On the end wall of an outdoor breaker's box, a window gives access to the overcurrent settings. It needs a removable lid, 600 a year. Positions count from the window's centre.

- The window is 46 mm wide and 90 mm high.
- Two M4 × 8 screws go into the 4 mm wall, 77 mm above and below the centre. Their threads go right through it, so they have O-rings under their heads.
- A whole sheet of foam, 70 × 168 × 3 mm, lies over the window and does the sealing. The lid must press it round the window; rings at the screws stop it at 2 mm.
- Two handle hinges flank the lid 35 mm above the centre, with 76 mm between them. The handle hangs down in front and may knock against the lid.
- Rain and dust, −40 to +40 °C, IP54.
- A fitter must be able to take it off with a screwdriver, without opening the main enclosure.

With only two screws, 154 mm apart, a flat 1.5 mm sheet could bow between them and let the foam go slack beside the window. The lid is therefore a shallow box. Its side walls, 23 mm high, stand on edge and keep the long sides straight. They press the foam about 11 mm outside the window's edges.

It is laser-cut from S235 and folded, which suits 600 a year. It is then powder-coated, cut edges and all, as bare S235 would rust in the rain. The corners are left open, with no weld: the foam is a whole sheet and shuts the window by itself, so water that enters at a corner stays outside the seal.

At 70 mm wide, the lid passes between the hinges with 3 mm on each side. The ends fold out into 16 mm ears with 4.5 mm holes for the screws. Ear and squeezed foam take 3.5 mm of the 8 mm screw, and the rest fills the wall's thread.

The part in CadQuery (millimetres):

```python
"""Setting lid, drawn lying on its foam: Z points away from the wall, and Y up the wall."""

import cadquery as cq

LID_W, LID_H, LID_D, LID_T, LID_EAR = 70, 136, 23, 1.5, 16
LID_SCREW = LID_H / 2 + 9

# The top with its end walls and screw ears, bent from one strip
end = LID_H / 2
half = [
    (end - LID_T, LID_D - LID_T),
    (end - LID_T, 0),
    (end + LID_EAR, 0),
    (end + LID_EAR, LID_T),
    (end, LID_T),
    (end, LID_D),
]
strip = (
    cq.Workplane("YZ")
    .polyline(half + [(-y, z) for y, z in half[::-1]])
    .close()
    .extrude(LID_W / 2 - 2 * LID_T, both=True)
)
# Inside of the bends, then the outside
strip = (
    strip.edges("|X")
    .edges(cq.selectors.BoxSelector((-LID_W, -end - 1, 1), (LID_W, end + 1, LID_D - 1)))
    .fillet(LID_T)
)
strip = strip.edges("|X and >Z").fillet(2 * LID_T)
strip = (
    strip.edges("|X")
    .edges(cq.selectors.BoxSelector((-LID_W, -end - 1, -1), (LID_W, end + 1, 1)))
    .fillet(2 * LID_T)
)

# The top with its side walls
length = LID_H - 4 * LID_T
channel = (
    cq.Workplane("XY")
    .box(LID_W, length, LID_D, centered=(True, True, False))
    .edges("|Y and >Z")
    .fillet(2 * LID_T)
)
inside = (
    cq.Workplane("XY")
    .box(LID_W - 2 * LID_T, length, LID_D - LID_T, centered=(True, True, False))
    .edges("|Y and >Z")
    .fillet(LID_T)
)
channel = channel.cut(inside)

screws = (
    cq.Workplane("XY")
    .workplane(offset=-1)
    .pushPoints([(0, -LID_SCREW), (0, LID_SCREW)])
    .circle(4.5 / 2)
    .extrude(LID_T + 2)
)

result = strip.union(channel).cut(screws)
```
